Please design the bar that closes the top of a mast and carries the hoist rope.

It joins two upright tubes, 50 mm wide and 25 mm deep, whose centre lines are 295 mm apart. The corners should be closed and flush. Measured from the middle of the bar, a head sheave's bracket is welded underneath, 26 mm to the right. The rope's dead end hangs on a hook with an 8 mm round shank, which comes up from below 24 mm to the left and 10 mm behind the front face. At the winch's trip force the sheave pulls down with 1,220 N and the hook with 610 N. The mast stands in wet brick dust and gets handled bare-handed whenever it is taken apart. Yearly need: 300.

Both rope loads hang near mid-span, so the bar stands on edge: 50 mm high, 25 mm deep, 2 mm wall. It is 304 tube like a mast that has to live in wet dust without paint.

Both ends are mitred at 45 degrees, 295 mm apart on the centre line. That matches the uprights, leaves no open tube end and gives a full weld at each corner.

The hook needs more than a weld on one thin wall. An 8.2 mm hole therefore goes right through the underside and the top, and the shank can be welded in both walls, 50 mm apart, which also holds it upright. This is the weakest section. The two loads bend it with about 106 N m, and on the 2,680 mm³ left beside the hole that is 40 MPa, a fifth of yield. The sheave's bracket needs no hole. The bar is polished after welding.

CAD program (build123d, mm):

```python
"""Head bar. The origin is on its centre line at the left corner, so the middle is at X = 147.5; Y points up, and the front face is at Z = 12.5."""

import math
from collections import namedtuple
from build123d import *

X, Y, Z = Vector(1, 0, 0), Vector(0, 1, 0), Vector(0, 0, 1)
SIDES = (-1, 1)  # left, right; or lower, upper
CUT = Mode.SUBTRACT
PITCH = {3: 0.5, 4: 0.7, 5: 0.8, 6: 1, 8: 1.25, 10: 1.5, 12: 1.75}
CLEAR = {3: 3.4, 4: 4.5, 5: 5.5, 6: 6.6, 8: 9, 10: 11, 12: 13}
PILOT = {2.9: 2.3, 4.2: 3.3}  # for tapping screws
VENT_D = 3
Section = namedtuple("Section", "w h wall r")
Drilling = namedtuple("Drilling", "at along d depth tap tap_depth sink ream", defaults=(0, 0, 0, False))
Tube = namedtuple("Tube", "section length mitres holes", defaults=((0, 0), ()))
Splice = namedtuple("Splice", "tube screws window_at window rebate")
WeldNut = namedtuple("WeldNut", "flats height pilot_d pilot")


def at(point, z_dir=Z, x_dir=None):
    """The place of a piece whose own Z and X point those ways."""
    return Plane(origin=point, z_dir=z_dir, x_dir=x_dir or (Y if abs(z_dir.X) > 0.9 else X)).location


def spot(place, x=0, y=0, z=0):
    return (place * Pos(x, y, z)).position


def local(place, holes):
    """Holes of the machine's frame, in the frame of the piece at that place."""
    plane = Plane(place)
    return [h._replace(at=plane.to_local_coords(Vector(h.at)), along=plane.to_local_coords(plane.origin + h.along)) for h in holes]


def tapped(point, along, m, length, through=False):
    past = 2 * PITCH[m]
    return Drilling(point, along, round(m - PITCH[m] + 0.01, 1), length + (3 if through else 2.5) * past, m, length + past)


RAIL = Section(50, 25, 1.2, 2.5)  # the beam's tube
MAST = RAIL._replace(wall=2, r=3)  # it takes the catch's tooth and the beam's twist
FRAME_W = 345
RAIL_C = (FRAME_W - RAIL.w) / 2
RAIL_IN = FRAME_W / 2 - RAIL.w
MAST_SEAM, MAST_TOP, MAST_Y = 1135, 2190, RAIL.h / 2
BEAM_L, BEAM_SEAM, BEAM_Z, BEAM_BACK = 2000, -330, 845, -82
BEAM_Y, BEAM_FRONT = BEAM_BACK - RAIL.h / 2, BEAM_BACK - RAIL.h
LIFT_ENDS = (325, 1925)  # height of the beam's middle
TRAVERSE_ENDS = (-1080, 470)  # the tool plate's middle
MAST_SPLICE = Splice(MAST, 84, 51, (46, 22), (4, 12))  # screws and windows from the seam
BEAM_SPLICE = Splice(RAIL, 18, 64, (68, 28), None)
PAD_L = 80
PAD_W = 25
PAD_T = 12
PAD_HOLES = 23
BEAM_VENT_X, BEAM_VENT_D = -740, 6
BASE = Section(50, 25, 1.2, 2.5)  # walls
STUB = Section(50, 25, 2, 3)
FOOT = Section(50, 30, 2, 3)
POST = Section(25, 25, 1.5, 2.5)
UPRIGHT = POST._replace(wall=RAIL.wall)
TROLLEY_W, TROLLEY_FRONT, TROLLEY_BACK = 510, 35, 485
BASE_TOP, TROLLEY_TOP = 135, 1003
BASE_Z, TOP_Z, TOP_UNDER = BASE_TOP - BASE.h / 2, TROLLEY_TOP - POST.h / 2, TROLLEY_TOP - POST.h
BASE_X, BASE_Y = (TROLLEY_W - BASE.w) / 2, (TROLLEY_FRONT + POST.w, TROLLEY_BACK - BASE.w / 2)
POST_X, POST_Y = (TROLLEY_W - POST.w) / 2, (TROLLEY_FRONT + POST.w / 2, TROLLEY_BACK - POST.w / 2)
INNER_X = POST_X - POST.w / 2
FOOT_L, FOOT_Y = 380, TROLLEY_FRONT - FOOT.w / 2
STUB_L, STUB_FRONT, STUB_X = 150, -80, (TROLLEY_W + STUB.w) / 2
CASTER_H = 125
CASTER_Y = -45
SET_BACK = 170  # the traverse winch passes 30 before the tie and the top cross rail, a finger gap to ISO 13854
TIE_Z = 546
STAY_D, STAY_X, STAY_NOSE_D = 18, 155, 14
STAY_Z = (TIE_Z + (POST.h + STAY_D) / 2, TOP_Z)
FOOT_LUG_HOLE = 23
RIVET_NUT_D = {5: 7, 6: 9}
BAR_T = 6
OUTRIGGER, OUTRIGGER_SLEEVE = Section(25, 25, 2, 3), Section(30, 30, 2, 3)  # the play between them takes the weld bead and the paint
OUTRIGGER_L, OUTRIGGER_SLEEVE_L, OUTRIGGER_NOSE, OUTRIGGER_TRAVEL = 460, 120, 30, 300
OUTRIGGER_MOUTH, OUTRIGGER_Y = -260, 80  # the foot stays clear of the caster's swing
OUTRIGGER_CLAMP_AT = 85
OUTRIGGER_PIN_D = 4
WELD_NUTS = {8: WeldNut(14, 6.5, 10.5, 0.9), 10: WeldNut(17, 8, 12.5, 1.1)}  # DIN 929
ROPE_HOLE_D = 16
FOOT_ROPE_X = 42
FOOT_ROPE_Y = (0, 4)
REAR_ROPE_X = 55
REAR_HOLE_Y = 463
HOOK_D = 8
HOOK_R = 8
HOOK_X = -32
HOOK_Y = 10
HOOK_DROP = 30
HOOK_ROOT = RAIL.w
CHANNEL_X = 119
SIDE_GUIDE_Y = 16
BAR_Y = SIDE_GUIDE_Y + BAR_T
STRIKER_L = 24
STRIKER_H = 32
STOP_BLOCK_H = 20
PAWL_R = 12
FALL_AT = (-20, 104)
TOOL_W = 240
TOOL_TAB_Z = 128
WINCH_Y = 400
BEARER_X, BEARER_W, BEARER_T, BEARER_SCREWS = 75, 25, 8, 35
TRAY_SCREWS_Y, LID_SCREWS_Y = (265, 410), (195, 320, 445)
POST_EARTH_Z = 790
CLIP_Z = 751
SWITCH = (33, 16, 10.3)
SWITCH_HOLES = (11.1, 5.15)
LEVER_HINGE = (-6, 9.5)
CAM_PASS, CAM_GAP = (26, 23), 8  # the switches open 8 (lift) and 5 (traverse) before the buffers, and the cams stay on their levers
SLACK_X = 8
SLACK_GAP = 10
BUFFER, BUFFER_HOLES, BUFFER_X = (30, 24, 8), (8, 3), 149.5
CARRIAGE = Pos(0, 0, BEAM_Z)
BASE_REAR = at((-BASE_X, BASE_Y[1], BASE_Z))
FOOT_BAR = at((-FOOT_L / 2, FOOT_Y, BASE_TOP - FOOT.h / 2))
STUBS = [at((s * STUB_X, STUB_FRONT, CASTER_H + STUB.h / 2), Z, Y) for s in SIDES]
FRONT_POSTS = [at((s * POST_X, POST_Y[0], BASE_TOP), X, Z) for s in SIDES]
TOP_SIDES = [at((s * POST_X, POST_Y[0], TOP_Z), X, Y) for s in SIDES]
BEARERS = [at((s * BEARER_X, SET_BACK + POST.w, TOP_UNDER + BEARER_T / 2), Z, Y) for s in SIDES]
LOWER_RAILS = [at((s * RAIL_C, MAST_Y, BASE_TOP), Y * s, Z) for s in SIDES]
UPPER_RAILS = [at((s * RAIL_C, MAST_Y, MAST_SEAM), Y * s, Z) for s in SIDES]
HEAD_BAR = at((-RAIL_C, MAST_Y, MAST_TOP - RAIL.w / 2), -Y)
BEAM_RAILS = {(s, v): at((BEAM_SEAM, BEAM_Y, BEAM_Z + v * RAIL_C), Y * (-s * v), X * s) for s in SIDES for v in SIDES}
RAIL_SCREWS = ([at((s * STAY_X, 0, z), -Y) for z in STAY_Z for s in SIDES]
               + [at((s * RAIL_C, 0, MAST_SEAM + k * MAST_SPLICE.screws), -Y) for k in SIDES for s in SIDES]
               + [at((BEAM_SEAM + k * BEAM_SPLICE.screws, BEAM_FRONT, BEAM_Z + v * RAIL_C), -Y) for k in SIDES for v in SIDES])
CASTERS = [at((-STUB_X, CASTER_Y, CASTER_H)), at((STUB_X, CASTER_Y, CASTER_H), Z, Y)]
OUTRIGGER_PLAY = OUTRIGGER_SLEEVE.w - 2 * OUTRIGGER_SLEEVE.wall - OUTRIGGER.w
OUTRIGGER_SEAT = at((OUTRIGGER_MOUTH, OUTRIGGER_Y, BASE_TOP - BASE.h - OUTRIGGER_SLEEVE.h / 2))
OUTRIGGER_ARM = OUTRIGGER_SEAT * Pos(-OUTRIGGER_NOSE, -OUTRIGGER_PLAY / 2)  # the wing screw presses it against the sleeve's front wall
OUTRIGGER_PIN = OUTRIGGER_ARM * at((OUTRIGGER_NOSE + OUTRIGGER_SLEEVE_L + OUTRIGGER_TRAVEL + OUTRIGGER_PIN_D / 2, 0, 0), Y)
CLAMP_NUT = OUTRIGGER_SEAT * at((OUTRIGGER_CLAMP_AT, OUTRIGGER_SLEEVE.w / 2, 0), Y)
JACK_NUT = OUTRIGGER_ARM * at((OUTRIGGER_NOSE - WELD_NUTS[10].flats / 2, 0, -OUTRIGGER.h / 2), -Z, Y)
HOOK = at((HOOK_X, HOOK_Y, MAST_TOP - RAIL.w - HOOK_DROP), -Y)
WINCH_SCREWS = [at((s * BEARER_X, WINCH_Y + k * BEARER_SCREWS, TOP_UNDER + BEARER_T)) for s in SIDES for k in SIDES]
CAMS = ([at((-CHANNEL_X - STRIKER_L, RAIL.h + SWITCH[2] / 2, z + s * STRIKER_H / 2), Y * s, Z * s) for s, z in zip(SIDES, LIFT_ENDS)]
        + [at((x + s * TOOL_W / 2, BEAM_BACK + SWITCH[2] / 2, BEAM_Z + TOOL_TAB_Z), Y * s, X * s) for s, x in zip(SIDES, TRAVERSE_ENDS)])
HINGES = [*[place * Pos(-CAM_PASS[k // 2], -CAM_GAP) for k, place in enumerate(CAMS)],
          CARRIAGE * at((SLACK_X, BAR_Y - SWITCH[2] / 2, FALL_AT[1] + PAWL_R + SLACK_GAP), -Y, -X)]
SWITCHES = [place * Pos(-LEVER_HINGE[0], -LEVER_HINGE[1], -SWITCH[2] / 2) for place in HINGES]  # bottom, top, left, right, slack rope
BUFFERS = ([at((BUFFER_X, RAIL.h, z + s * (STRIKER_H + BUFFER[0]) / 2), Y, Z) for s, z in zip(SIDES, LIFT_ENDS)]
           + [at((x + s * (TOOL_W + BUFFER[0]) / 2, BEAM_BACK, BEAM_Z - RAIL_IN - BUFFER[1] / 2 - 0.5), Y) for s, x in zip(SIDES, TRAVERSE_ENDS)])
SWITCH_SCREWS = [at(spot(place, s * SWITCH_HOLES[0], s * SWITCH_HOLES[1], SWITCH[2] / 2) - Y * SWITCH[2] / 2, Y) for place in SWITCHES[:4] for s in SIDES]
BUFFER_SCREWS = [place * Pos(s * BUFFER_HOLES[0], BUFFER_HOLES[1]) for place in BUFFERS for s in SIDES]
TRAY_SCREWS = [at((x, y, z), way) for x, z, way in ((-INNER_X, TOP_Z, X), (POST_X, TOP_UNDER, -Z)) for y in TRAY_SCREWS_Y]
LID_SCREWS = [at((s * POST_X, y, TROLLEY_TOP)) for s in SIDES for y in LID_SCREWS_Y]
CLIP = at((-TROLLEY_W / 2, POST_Y[0], CLIP_Z), -X, -Y)
POST_EARTH = at((POST_X, POST_Y[0] + POST.w / 2, POST_EARTH_Z), Y, Z)


def pilots(screws, size):
    return [Drilling(place.position, -Plane(place).z_dir, PILOT[size], 4) for place in screws]


def wall_hole(point, along, d):
    return Drilling(point, along, d, 3 + round(0.4 * d))


def screw_holes(screws):
    return [wall_hole(place.position, Y, CLEAR[8]) for place in screws]


def lower_rail(k, fittings):
    s = SIDES[k]
    holes = [wall_hole((s * STAY_X, RAIL.h, BASE_TOP + FOOT_LUG_HOLE), -Y, RIVET_NUT_D[6]), *pilots(fittings[:2], 2.9)]
    holes += [wall_hole((s * STAY_X, RAIL.h, z), -Y, STAY_NOSE_D) for z in STAY_Z] + screw_holes(RAIL_SCREWS[k:6:2])
    return Tube(MAST, MAST_SEAM - BASE_TOP, (0, 0), local(LOWER_RAILS[k], holes))


def upper_rail(k, fittings):
    return Tube(MAST, MAST_TOP - RAIL.w / 2 - MAST_SEAM, (0, 45), local(UPPER_RAILS[k], screw_holes([RAIL_SCREWS[6 + k]]) + pilots(fittings[2:4], 2.9)))


def beam_rail(k, level, fittings, *vents):
    holes = screw_holes([RAIL_SCREWS[8 + 2 * k + level]]) + pilots(fittings[4 + 2 * k:6 + 2 * k], 2.9) + list(vents)
    return Tube(RAIL, (BEAM_L - RAIL.w) / 2, (0, 45), local(BEAM_RAILS[SIDES[k], SIDES[level]], holes))


def top_side(k):
    return Tube(POST, POST_Y[1] - POST_Y[0], MITRED, local(TOP_SIDES[k], pilots(TRAY_SCREWS[2 * k:2 * k + 2] + LID_SCREWS[3 * k:3 * k + 3], 4.2)))


MITRED = (-45, 45)
VENT = [wall_hole(Vector(40, 0, -POST.h / 2), Z, VENT_D)]
TUBES = {
    "base_front": Tube(POST, TROLLEY_W),
    "base_rear": Tube(STUB, 2 * BASE_X, MITRED, local(BASE_REAR, [Drilling((s * REAR_ROPE_X, REAR_HOLE_Y, BASE_TOP), -Z, ROPE_HOLE_D, BASE.h + 6) for s in SIDES])),
    "base_side": Tube(BASE, BASE_Y[1] - BASE_Y[0], (0, 45)),
    "cross_tube": Tube(RAIL, TROLLEY_W - 2 * BASE.w, (0, 0), VENT),
    "foot_bar": Tube(FOOT, FOOT_L, (0, 0), local(FOOT_BAR, [Drilling((s * FOOT_ROPE_X, y, BASE_TOP), -Z, ROPE_HOLE_D, FOOT.h + 6) for s, y in zip(SIDES, FOOT_ROPE_Y)])),
    "caster_stub": Tube(STUB, STUB_L, (0, 0), local(STUBS[1], [wall_hole(CASTERS[1].position, Z, CLEAR[12])])),
    "outrigger_sleeve": Tube(OUTRIGGER_SLEEVE, OUTRIGGER_SLEEVE_L, (0, 0), local(OUTRIGGER_SEAT, [wall_hole(CLAMP_NUT.position, -Y, WELD_NUTS[8].pilot_d)])),
    "outrigger_arm": Tube(OUTRIGGER, OUTRIGGER_L, (0, 0), local(OUTRIGGER_ARM, [
        wall_hole(JACK_NUT.position, Z, WELD_NUTS[10].pilot_d), wall_hole(spot(JACK_NUT, z=-OUTRIGGER.h), -Z, CLEAR[10]),
        Drilling(spot(OUTRIGGER_PIN, z=OUTRIGGER.w / 2), -Y, OUTRIGGER_PIN_D, OUTRIGGER.w + 2)])),
    "left_front_post": Tube(UPRIGHT, TOP_Z - BASE_TOP, (0, 45), local(FRONT_POSTS[0], pilots([CLIP], 2.9))),
    "right_front_post": Tube(UPRIGHT, TOP_Z - BASE_TOP, (0, 45), local(FRONT_POSTS[1], [wall_hole(POST_EARTH.position, -Y, RIVET_NUT_D[5])])),
    "rear_post": Tube(UPRIGHT, TOP_Z - BASE_TOP, (0, 45)),
    "left_top_rail": top_side(0),
    "right_top_rail": top_side(1),
    "top_cross_rail": Tube(POST, 2 * INNER_X, (0, 0), VENT),
    "mast_tie": Tube(UPRIGHT, FRAME_W),
    "winch_bearer": Tube(Section(BEARER_W, BEARER_T, 0, 0), TROLLEY_BACK - SET_BACK - 2 * POST.w, (0, 0),
                         local(BEARERS[0], [Drilling(place.position, -Z, CLEAR[8], BEARER_T + 4) for place in WINCH_SCREWS[:2]])),
    "lower_left_rail": lower_rail(0, SWITCH_SCREWS),
    "lower_right_rail": lower_rail(1, BUFFER_SCREWS),
    "upper_left_rail": upper_rail(0, SWITCH_SCREWS),
    "upper_right_rail": upper_rail(1, BUFFER_SCREWS),
    "head_bar": Tube(MAST, 2 * RAIL_C, MITRED, local(HEAD_BAR, [Drilling(spot(HOOK, HOOK_R, HOOK_DROP), Z, HOOK_D + 0.2, HOOK_ROOT + 2)])),
    "beam_bottom_left": beam_rail(0, 0, BUFFER_SCREWS, wall_hole((BEAM_VENT_X, BEAM_FRONT, BEAM_Z - RAIL_C), Y, BEAM_VENT_D)),
    "beam_top_left": beam_rail(0, 1, SWITCH_SCREWS),
    "beam_bottom_right": beam_rail(1, 0, BUFFER_SCREWS),
    "beam_top_right": beam_rail(1, 1, SWITCH_SCREWS),
    "left_end_bar": Tube(RAIL, 2 * RAIL_C, MITRED),
    "right_end_bar": Tube(RAIL, 2 * RAIL_C, MITRED),
    "stop_block": Tube(Section(STOP_BLOCK_H, BUFFER[2], 0, 0), BUFFER[1]),
    "beam_pad": Tube(Section(PAD_W, PAD_T, 0, 0), PAD_L, (0, 0), [tapped(Vector(PAD_L / 2 + PAD_HOLES, 0, PAD_T / 2), -Z, 8, PAD_T, True),
                                                                  Drilling(Vector(PAD_L / 2 - PAD_HOLES, 0, PAD_T / 2), -Z, 5.97, PAD_T + 4, ream=True)]),
}


def pad(sketch, plane, start, end, mode=Mode.ADD):
    """Extrudes a sketch from start to end along the plane's normal."""
    extrude(plane.offset(start) * sketch.sketch, amount=end - start, dir=plane.z_dir, mode=mode)


def slab(w, h, start, end, centres=((0, 0),), r=0, plane=Plane.XY, mode=Mode.ADD):
    with BuildSketch() as sketch:
        with Locations(*centres):
            RectangleRounded(w, h, r) if r else Rectangle(w, h)
    pad(sketch, plane, start, end, mode)


def prism(points, start, end, plane=Plane.XY, mode=Mode.ADD):
    with BuildSketch() as sketch:
        Polygon(*points, align=None)
    pad(sketch, plane, start, end, mode)


def drill(holes):
    """Drilled holes with their 118 degree points, threads and countersinks."""
    for h in holes:
        r, plane = h.d / 2, Plane(origin=h.at, z_dir=h.along)
        mouth = [(r, h.tap_depth), (h.tap / 2, h.tap_depth), (h.tap / 2, 0)] if h.tap else [(r, h.sink / 2 - r), (h.sink / 2, 0)] if h.sink else [(r, 0)]
        with BuildSketch(Plane(origin=h.at, x_dir=plane.x_dir, z_dir=-plane.y_dir)) as sketch:
            Polygon((0, 0), (0, h.depth + 0.6 * r), (r, h.depth), *mouth, align=None)
        revolve(sketch.sketch, Axis(h.at, h.along), mode=CUT)


name = "head_bar"

(w, h, wall, r), length, mitres, holes = TUBES[name]
a, b = (w * math.tan(math.radians(m)) for m in mitres)
with BuildPart() as part:
    slab(w, h, -w, length + w, r=r, plane=Plane.YZ)
    if wall:
        slab(w - 2 * wall, h - 2 * wall, -w, length + w, r=r - wall, plane=Plane.YZ, mode=CUT)
    prism([(-a, -w), (length - b, -w), (length + b, w), (a, w)], -h, h, mode=Mode.INTERSECT)
    drill(holes)

result = part.part
```
